In a bench drill press, this part stands the column upright on the base and holds the lower end of the table's lifting rack. Heights start at the base's seat.

- Base: flat seat with four M8 threads on a 95 mm circle.
- Column: steel tube, 59.5 mm outside, 54 mm inside, reaching down to the seat. It must stand square and never work loose.
- Rack: a bar 15 mm wide and 8.5 mm thick, upright against the tube. Its lower end is 39.5 mm up and bevelled on the outside at 30° to the axis. It must stay against the tube, yet travel all the way round it.
- The table's bracket slides down the tube and may come to rest on this part.
- Loads: 1,000 N upward and 155 N m from the tube; 1,250 N downward from the rack.
- Chips and dust.
- Quantity: 5,000 a year.

The tube has to stay square under 155 N m, so sole and bore are turned in one chucking. The outside can stay as cast, which makes sand-cast iron a cheap choice.

The bore is 0.07 mm smaller than the tube and grips it over 37 mm, with no screw to loosen. Above that it opens into a cone at 30° to the axis, 66.1 mm across at the top. The rack's bevelled end sits 3.5 mm inside. Load on the rack wedges it inward against the tube, and because the cone runs all round, the rack can travel with the table.

The bracket can come to rest on the rim round the cone, so the foot ends at 43 mm, where the rim is (70 - 66.1) / 2 = 1.95 mm wide. At 45 mm the cone would be 68.4 mm across and leave a rim of only 0.8 mm, about as much as the outside of a sand casting may be off.

The flange is 116 mm across, which leaves 3 mm outside the corners of the bolt heads. A front bolt pulls about 155,000 / 67 / 2 + 1,000 / 4 = 1,400 N, 9 mm outside the raised ring. If 30 mm of the 7 mm flange carries it, the stress is 1,400 × 9 / (30 × 7² / 6) = 51 MPa, which cast iron stands.

The model, in OpenSCAD:

```openscad
// Column foot.

$fn = 180;

PRESS = 0.07;
CLEAR = 9;  // clearance hole for M8
COLUMN_D = 59.5;
FOOT_D = 116;
FOOT_FLANGE = 7;
FOOT_RING_D = 77;
FOOT_RING_H = 11;
FOOT_HUB_D = 70;
FOOT_H = 43;  // any higher, the cone leaves too thin a rim for the bracket to rest on
FOOT_BOLT_R = 47.5;
FOOT_BOLT_ANGLES = [45, 135, 225, 315];
LIP_R = 33.05;  // the conical lip traps the rack's lower end
LIP_ANGLE = 30;
LIP_DEPTH = (LIP_R - COLUMN_D / 2) / tan(LIP_ANGLE);

bore = (COLUMN_D - PRESS) / 2;
eps = 0.01;
arc_steps = 16;

function xy(p) = [p[0], p[1]];
function unit(v) = v / norm(v);

// The arc of radius r that rounds corner p between its neighbours a and b.
function corner(a, p, b, r) =
    let (
        u = unit(a - p),
        v = unit(b - p),
        half = acos(u * v) / 2,
        centre = p + unit(u + v) * r / sin(half),
        from = p + u * r / tan(half) - centre,
        start = atan2(from[1], from[0]),
        turn = -sign(cross(u, v)) * (180 - 2 * half)
    )
    [for (i = [0 : arc_steps])
        let (angle = start + turn * i / arc_steps)
        centre + r * [cos(angle), sin(angle)]];

// A closed outline; a third number rounds that corner.
module outline(points) {
    n = len(points);
    polygon([
        for (i = [0 : n - 1])
            let (p = points[i])
            each len(p) == 3
                ? corner(xy(points[(i + n - 1) % n]), xy(p), xy(points[(i + 1) % n]), p[2])
                : [p]
    ]);
}

// Revolves (radius, z) about z.
module turned(points) {
    rotate_extrude() outline(points);
}

foot_outside = [
    [FOOT_D / 2, 0],
    [FOOT_D / 2 - 0.5, FOOT_FLANGE, 2],
    [FOOT_RING_D / 2, FOOT_FLANGE, 1.5],
    [FOOT_RING_D / 2 - 0.2, FOOT_RING_H, 1.5],
    [FOOT_HUB_D / 2 + 0.7, FOOT_RING_H, 1],
    [FOOT_HUB_D / 2, FOOT_H]
];

module foot() {
    difference() {
        turned([[bore, 0], each foot_outside, [LIP_R, FOOT_H], [bore, FOOT_H - LIP_DEPTH]]);
        for (angle = FOOT_BOLT_ANGLES)
            rotate([0, 0, angle])
                translate([FOOT_BOLT_R, 0, -eps])
                    cylinder(d = CLEAR, h = FOOT_FLANGE + 2 * eps);
    }
}

foot();
```
